A sprung swivel castor steadies each front corner of a warehouse truck, and this part holds it to the body. Measured from the truck's datum (x back, y outward, z up from the floor), the swivel axis stands at x 255, y 290. The castor's top plate is 130 × 100 × 5 mm at its screws, with holes for M10 at ±52 in x and ±38 in y. Up to 4 mm of shims lie on it, which puts their top at z 194.

The body's side wall has its inner face at y 395, and a cross wall has its front face at x 396; both are S235 plate, the side wall 5 mm thick and the cross wall 8 mm. A sensor lead rises at x 372, y 335 through a grommet for a 20 mm hole. Stay outside y 190, where a hose runs.

The wheel trails by 35 mm in any direction and can push up with 4 kN. Indoor use on floors that are washed, 600 a year.

Two walls meet beside the castor, so a flat plate welded along both edges is enough; it needs no bend and no gusset. I cut it by laser from 12 mm S235, the same steel as the walls.

Take the side wall's weld alone, which is 226 mm long. With the wheel trailing inward the lever is 105 + 35 = 140 mm, and 4 kN gives 560 N m. Over 226 × 12 mm that is 103 MPa, against a yield of 235. The 5 mm wall behind that weld is weaker: even if it shares the 560 N m evenly above and below the shelf, it bends at 297 MPa, past its yield. So the weld on the cross wall is needed too, over its full 180 mm.

With both welds, the walls are loaded in their own planes. When the wheel trails away from their corner, they take 2.9 kN up at each weld's free end and 1.8 kN down in the corner. Along the line between the free ends the plate bends with 4 kN × 64 mm = 256 N m, which over 289 × 12 mm is 37 MPa.

The four M10 threads are tapped straight into the plate, so the castor can be changed from below with nothing to hold above. An M10 × 20 screw still has 11 mm of thread with both shims in.

The inner edge lies at y 215, with its front corner cut off. A 20 mm hole takes the lead's grommet. The shelf is powder coated with the welded body against wash water.

The model, in FreeCAD:

```python
"""Castor shelf. x and y are the truck's; z = 0 is the middle of the plate's thickness, 200 above the floor."""

import FreeCAD as App
import Part
from FreeCAD import Vector


def grid(us, vs):
    return [(u, v) for u in us for v in vs]


def around(at, offsets):
    return [(at[0] + u, at[1] + v) for u, v in offsets]


def pair(v):
    return -v, v


def drilled(*groups):
    """Cylinders for round holes through the plate, from (diameter, centres) pairs."""
    return [
        Part.makeCylinder(d / 2, SHELF_T + 2, Vector(x, y, -SHELF_T / 2 - 1))
        for d, centres in groups
        for x, y in centres
    ]


HALF = 400  # half of the body's width
SKIRT_T = 5
INNER = HALF - SKIRT_T
BULKHEAD_X = 396
CASTOR_AT = (255, 290)
CASTOR_HOLES = grid(pair(52), pair(38))
SHELF_X = 170
SHELF_Y = 215
SHELF_T = 12
PLATE_HOLE = 20
EDGE_RISER = (372, 335)

corners = [(SHELF_X, INNER), (SHELF_X, SHELF_Y + 20), (SHELF_X + 20, SHELF_Y), (BULKHEAD_X, SHELF_Y), (BULKHEAD_X, INNER)]
outline = Part.makePolygon([Vector(x, y, -SHELF_T / 2) for x, y in corners + corners[:1]])
shelf = Part.Face(outline).extrude(Vector(0, 0, SHELF_T))
shelf = shelf.cut(drilled((10, around(CASTOR_AT, CASTOR_HOLES)), (PLATE_HOLE, [EDGE_RISER])))

result = shelf
Part.show(result)
```
